Under the front of a 140 kg robot cart, one piece must hold two levelling feet ahead of the wheels and pass their load into the steel base plate above it. Measured from the midpoint between the two front casters, the casters sit 197 mm to each side, each fixed by four M8 screws on 80 × 60 mm that go up into the base plate, and the feet stand 172 mm forward and 224 mm to each side, their M12 stems held in 21 mm round bosses welded underneath, with up to 700 N on each. A box beam 102 mm wide under the same plate ends 43 mm ahead of the caster line and must stay clear; shoes and hands meet the edges, the shop's tumbler takes nothing over 300 mm, and 200 are needed a year.

A flat plate does the whole job, because the caster screws already clamp whatever lies between caster and base plate. It is laser-cut from 9.53 mm S235.

Each foot stands 132 mm ahead of the front caster screws. There the plate is 93 mm wide less two 10 mm holes, so 700 × 132 / (73 × 9.53² / 6) gives 84 MPa, well under the steel's 235 MPa. This ignores the base plate's support above, so the real stress is lower.

A 60 mm wide strip joins the two sides, which makes one piece of them and fixes the distance between the feet. It passes 25 mm ahead of the box beam. The ears are 76 mm wide with round tips, and blend into the caster pads in large radii, so no sharp corner sticks out at ankle height.

At 524 mm across, the plate is too big for the tumbler. A chamfer mill breaks its edges before the bosses are welded on and the whole is powder-coated.

The part in CadQuery (millimetres):

```python
"""Front outrigger. Forward is -x, the midpoint between the front casters lies at x = -297, y = 0, and the plate's underside is z = 0."""

import math
import cadquery as cq

PLATE_T = 9.53
NOSE_X = -430
CART_HALF = 240
FRONT_FOOT = (-469, 224)
EAR_R = 38
FOOT_THREAD = 12
FRONT_CASTER = (-297, 197)
CASTER_HOLES = (80, 60)
SIDES = (-1, 1)


def both_sides(points):
    """Corners on the +y side, followed by their mirror images."""
    return [*points, *[(x, -y, r) for x, y, r in reversed(points)]]


def caster_places(caster):
    return [(caster[0], side * caster[1]) for side in SIDES]


def caster_screws(caster):
    dx, dy = CASTER_HOLES
    return [(x + i * dx / 2, y + k * dy / 2) for x, y in caster_places(caster) for i in SIDES for k in SIDES]


FRONT_OUTRIGGER = (FRONT_FOOT, FRONT_CASTER, NOSE_X + 5)


def outrigger_outline(foot, caster, edge):
    """Corners (x, y, radius) of the plate."""
    out = math.copysign(1, foot[0])
    tip, inner = foot[0] + out * EAR_R, caster[0] - out * 55
    return both_sides([(edge, foot[1] - EAR_R, 36), (tip, foot[1] - EAR_R, EAR_R - 1), (tip, foot[1] + EAR_R, EAR_R - 1), (foot[0] - out * 40, foot[1] + EAR_R, 80),
                       (caster[0] + out * 60, CART_HALF, 80), (inner, CART_HALF, 10), (inner, caster[1] - 50, 10), (edge - out * 60, caster[1] - 50, 25)])


def outrigger(foot, caster, edge):
    """A cross plate under one end of the cart, with a pad for each caster and an ear for each foot."""
    corners = outrigger_outline(foot, caster, edge)
    plate = cq.Workplane("XY").polyline([(x, y) for x, y, r in corners]).close().extrude(PLATE_T)
    for x, y, r in corners:
        plate = plate.edges(cq.selectors.NearestToPointSelector((x, y, PLATE_T / 2))).fillet(r)
    return (
        plate.faces(">Z").workplane(origin=(0, 0, 0))
        .pushPoints(caster_screws(caster)).hole(10)
        .pushPoints(caster_places(foot)).hole(FOOT_THREAD + 1.5)
    )


result = outrigger(*FRONT_OUTRIGGER)
```
